- A cast rod moves a robot's upper arm. At each end, its eye sits in a fork and swings on a pin: this part.
- Eye: 48 mm wide, bore 50 mm. The pin must not turn or creep in it.
- On each side, measured outward from the eye's face:
  - a rotary seal for a 65 mm shaft, from 5 to 15 mm;
  - a taper roller bearing of 50 mm bore and 32 mm width, whose inner ring begins at 16 mm.
- On one side, a separate ring fills the first 16 mm and carries the seal. On the other side, the pin has to provide for this.
- Load: 66 kN at rest with full payload, 180 kN in an emergency stop, shared by both bearings.
- Greased; the pin swings to and fro in the fork, by up to 150°, and never turns right round.
- 600 a year, two for each robot.

In an emergency stop each bearing pushes with 90 kN. Taken at the bearing's middle, 32 mm from the eye, that bends the 50 mm pin with 90,000 × 32 / 12,270 = 235 MPa. Tempered 42CrMo4 is chosen for that. The pin is turned from bar; seats and seal track are ground.

- The middle 48 mm is 50.06 mm in diameter and is pressed into the eye.
- Both bearing seats are 50.02 mm. The leading one therefore goes through the eye more easily than the pressed part.
- A collar of 65 mm, 16 mm wide, is in one piece with the pin. It stops the pressing at the right depth, carries the seal and backs the bearing. A second collar couldn't pass through the eye, which is why the other side has a loose ring.
- Each seat ends 1 mm inside its bearing's outer face, so a cap or shim never touches the pin. Overall length is 142 mm.

The part in FreeCAD (millimetres):

```python
"""Drive rod pin."""

import math
import FreeCAD as App
import Part
from FreeCAD import Vector

TIGHT = 0.06
SNUG = 0.02
BEARING_BORE, BEARING_WIDTH = 50, 32  # ISO 355, 33210
COLLAR = 65  # at full reach and load the drive rod pulls 66 kN, in an emergency stop 180 kN
FORK_SPACER = 16
DRIVE_EYE = 24


def stepped(start, steps, lead):
    """The corners (radius, z) of steps (diameter, end), with each edge that stands out chamfered."""
    corners = []
    for k, (diameter, end) in enumerate(steps):
        radius = diameter / 2
        for z, other, inward in ((start, k - 1, 1), (end, k + 1, -1)):
            proud = (diameter - steps[other][0]) / 2 if 0 <= other < len(steps) else math.inf
            edge = [(radius - lead, z), (radius, z + inward * lead)] if proud > lead else [(radius, z)]
            corners += edge[::inward]
        start = end
    return corners


def turned(start, outside, lead=0.5):
    """A solid turned body along z from start: outside is steps (diameter, end)."""
    corners = [(0, start)] + stepped(start, outside, lead) + [(0, outside[-1][1])]
    points = [Vector(radius, 0, z) for radius, z in corners]
    profile = Part.Face(Part.makePolygon(points + points[:1]))
    return profile.revolve(Vector(0, 0, 0), Vector(0, 0, 1), 360)


# The seal runs on the collar.
seat = BEARING_BORE + SNUG
out = FORK_SPACER + BEARING_WIDTH - 1
journal = [(COLLAR, FORK_SPACER), (seat, out)]

pin = turned(-2 * DRIVE_EYE - out, [(seat, -2 * DRIVE_EYE), (BEARING_BORE + TIGHT, 0), *journal], lead=1)

result = pin
Part.show(result)
```
